An index finger's first segment is to be held and turned by one linkage, and to carry the next. Measured from the knuckle's axis, with x forward along the finger and y up, the rear linkage's 3 mm pins are at (4.3, 23.1) and (8.6, 46.2), and its links run on the little-finger side of the mid-plane. The front linkage's pins are at (40.9, 23.5) and (40.7, 47.0), with links on the thumb side. All links are 4.7 mm thick, on 10 mm shoulders with 0.2 mm of end play. The middle joint, at x 41, is 19 mm wide, must pass through, and bends by 81°. Underneath, the finger's web reaches to x 20. The next finger's ring stands 13.7 mm from this finger's axis. The drive can apply 0.66 N m about the knuckle. It is worn on dry skin; 20 a year are made, each to a wearer's measure.

A part that changes with each wearer is best printed, and PLA gives the uprights stiffness. The bore is 20 mm, 1 mm over the joint. The ring's walls are 1.6 mm at top and bottom but 1 mm at the sides, which leaves 2.7 mm to the next finger.

On top the ring runs from x 8.5 to 35.5. Underneath, its rear slants to x 22, clear of the web, and its front is swept back to x 30 so that the flesh can fold when the joint bends.

A saddle joins the ring to two uprights in opposite layers, each 4.7 mm thick and facing its own links. The front one has 0.4 mm bosses for them to run on. At the rear upright's lower pin, 660 N mm on the bare 6.6 mm section's 31 mm³ would be 21 MPa. A web from the saddle's foot backs it; against a locked middle joint I estimate 37 MPa in its neck, to be tested against PLA's 45. All four pivots are reamed to 3.03 mm.

The part in CadQuery (millimetres):

```python
"""Proximal cuff, about the knuckle's axis. Here x points to the wrist, so that what lies forward has a negative x; y is up, and z points toward the thumb."""

import math
import cadquery as cq

PITCH = 23.5                    # between the holes of a bar
BAR_W = 6.6
BAR_T = 4.7
EDGE = 0.3                      # chamfer on printed edges
THRUST_D, THRUST_T = 5.8, 0.4   # boss round each pivot of the far layer, on which the near layer runs
NEAR = THRUST_T / 2             # inner face of a layer
FACE = NEAR + BAR_T             # outer face of a layer
PIVOT_D = 3.03                  # reamed H7 in both layers and greased: 0.03 to 0.065 of play
MCP_UPRIGHT = 88.5              # fixed upright of the knuckle's stage, degrees from +x
OPEN = 19                       # fixed to moving upright with the finger straight; at 17.6 the bars meet
DROOP = 7
TAIL = (14, 160.5)
COUPLED_LUG_R = 12
COUPLER_L = 27.5
HAND = {"index": (41, 20, -22, -64), "middle": (44, 20.5, -22.5, -60),      # phalanx, bore, heel, lug
        "ring": (42.5, 19.5, -22.5, -62), "little": (33, 17, -16, -71)}
CUFF_WALL, CUFF_SIDE, CUFF_ROUND = 1.6, 1, 0.4  # a ring is thinner at its sides, where its neighbour passes
PROXIMAL_SHORT, PROXIMAL_REAR = 5.5, -8.5       # the first ring ends so far short of the middle joint, and begins there
PROXIMAL_RELIEF = 5.5
RELIEF_R = 15
SADDLE_DROP = 5.6               # a saddle's top below the cuff's lower pivot
WEB_FOOT, WEB_ANGLE = (0.5, 2), -40     # under a first cuff's rear upright: from so far ahead of the saddle's back and above the crown, to that angle on the pivot's boss


def polar(radius, angle):
    return cq.Vector(radius * math.cos(math.radians(angle)), radius * math.sin(math.radians(angle)))


def bearing(v):
    return math.degrees(math.atan2(v.y, v.x))


def corner_angle(a, b, opposite):
    """The angle between sides a and b of a triangle."""
    return math.degrees(math.acos((a * a + b * b - opposite * opposite) / (2 * a * b)))


def pip_upright(phalanx, lug_angle):
    """Angle of the front linkage's fixed upright, which this cuff carries. A coupler, COUPLER_L long for every finger, bends the middle joint
    as the knuckle bends; the upright leans so that it holds a finger of any length straight."""
    pin = tail_pin(0) - polar(-phalanx, DROOP)
    lug = cq.Vector(2 * PITCH, 0) + polar(COUPLED_LUG_R, OPEN + lug_angle)
    return bearing(pin) + corner_angle(pin.Length, lug.Length, COUPLER_L) - bearing(lug)


def tail_pin(flex):
    return polar(2 * PITCH, MCP_UPRIGHT + OPEN + flex) + polar(TAIL[0], MCP_UPRIGHT + TAIL[1])


def bar(pivots, z):
    """A bar round two pivots, with its lower face at z."""
    a, b = pivots
    middle = (a + b) * 0.5
    return (
        cq.Workplane("XY", origin=(middle.x, middle.y, z))
        .slot2D((b - a).Length + BAR_W, BAR_W, bearing(b - a))
        .extrude(BAR_T)
    )


def upright(centre, angle):
    return [centre + polar(k * PITCH, angle) for k in (1, 2)]


def cuff_pivots(fixed, droop=DROOP):
    """Where a cuff hangs on the stage whose fixed upright has that angle, about the stage's remote centre."""
    return upright(cq.Vector(), fixed + OPEN - droop)


def horn_pivots(phalanx, lug_angle):
    return upright(cq.Vector(-phalanx, 0), pip_upright(phalanx, lug_angle) - DROOP)


def cuff_ring(bore, front, rear, relief, heel):
    """A ring with round edges about the x axis. The relief sweeps its front back by so much from half its height down; the heel slants all of its rear."""
    high = bore / 2 + CUFF_WALL
    middle, slant = (rear + heel) / 2, (rear - heel) / 2
    side = (
        cq.Workplane("XY")
        .polyline([(front, 1.1 * high), (front, 0), (front + 1.1 * relief, -1.1 * high),
                   (middle - 1.1 * slant, -1.1 * high), (middle + 1.1 * slant, 1.1 * high)])
        .close()
        .extrude(high, both=True)
        .edges(cq.selectors.NearestToPointSelector((front, 0, 0)))
        .fillet(RELIEF_R)
    )
    return (
        cq.Workplane("YZ", origin=(front - 1, 0, 0))
        .ellipse(high, bore / 2 + CUFF_SIDE)
        .circle(bore / 2)
        .extrude(rear - front + 2)
        .intersect(side)
        .edges("not (|X or |Z)")
        .fillet(CUFF_ROUND)
    )


phalanx, bore, heel, lug_angle = HAND["index"]

rear, horn = cuff_pivots(MCP_UPRIGHT), horn_pivots(phalanx, lug_angle)
crown, top, nose = bore / 2 + 0.1, rear[0].y - SADDLE_DROP, PROXIMAL_SHORT - phalanx
front, back = nose + 0.6, PROXIMAL_REAR - 1.5

saddle = (
    cq.Workplane("XY")
    .polyline([(front, crown - 2), (back - 2, crown - 2), (back + 3, top), (front, top)])
    .close()
    .extrude(FACE, both=True)
    .cut(cq.Workplane("YZ").circle(crown).extrude(phalanx, both=True))
)

# blended into the saddle
web = (
    cq.Workplane("XY", origin=(0, 0, NEAR))
    .polyline([(-20, top), (back - WEB_FOOT[0], crown + WEB_FOOT[1]), rear[0] + polar(BAR_W / 2 - 0.1, WEB_ANGLE), rear[0],
               (rear[1] + rear[0]) * 0.5, (-10, top + 4)])
    .close()
    .extrude(BAR_T)
    .edges("|Z")
    .edges(cq.selectors.NearestToPointSelector((-10, top + 4, NEAR)))
    .fillet(6)
)

horn_web = (
    cq.Workplane("XY", origin=(0, 0, -FACE))
    .polyline([horn[0] + polar(BAR_W / 2 - 0.1, 235), (front, crown + 3), (front + 9, top), (front + 4, top + 9),
               horn[1] + polar(BAR_W / 2 - 0.1, 20), horn[1], horn[0]])
    .close()
    .extrude(BAR_T)
)

thrust_boss = cq.Solid.makeCone(THRUST_D / 2, THRUST_D / 2 - THRUST_T, THRUST_T)

cuff = (
    saddle
    .union(cuff_ring(bore, nose, PROXIMAL_REAR, PROXIMAL_RELIEF, heel))
    .union(bar(rear, NEAR).union(web))
    .union(bar(horn, -FACE).union(horn_web))
)
for spot in horn:
    cuff = cuff.union(cq.Workplane(obj=thrust_boss.translate(cq.Vector(spot.x, spot.y, -NEAR))))

# Each pivot hole takes a lead-in where its screw enters; the other rim stays square, and bears.
for pivots, mouth in ((rear, FACE), (horn, NEAR)):
    cuff = (
        cuff.copyWorkplane(cq.Workplane("XY", origin=(0, 0, mouth)))
        .pushPoints([(spot.x, spot.y) for spot in pivots])
        .cskHole(PIVOT_D, PIVOT_D + 2 * EDGE, 90)
    )

result = cuff
```
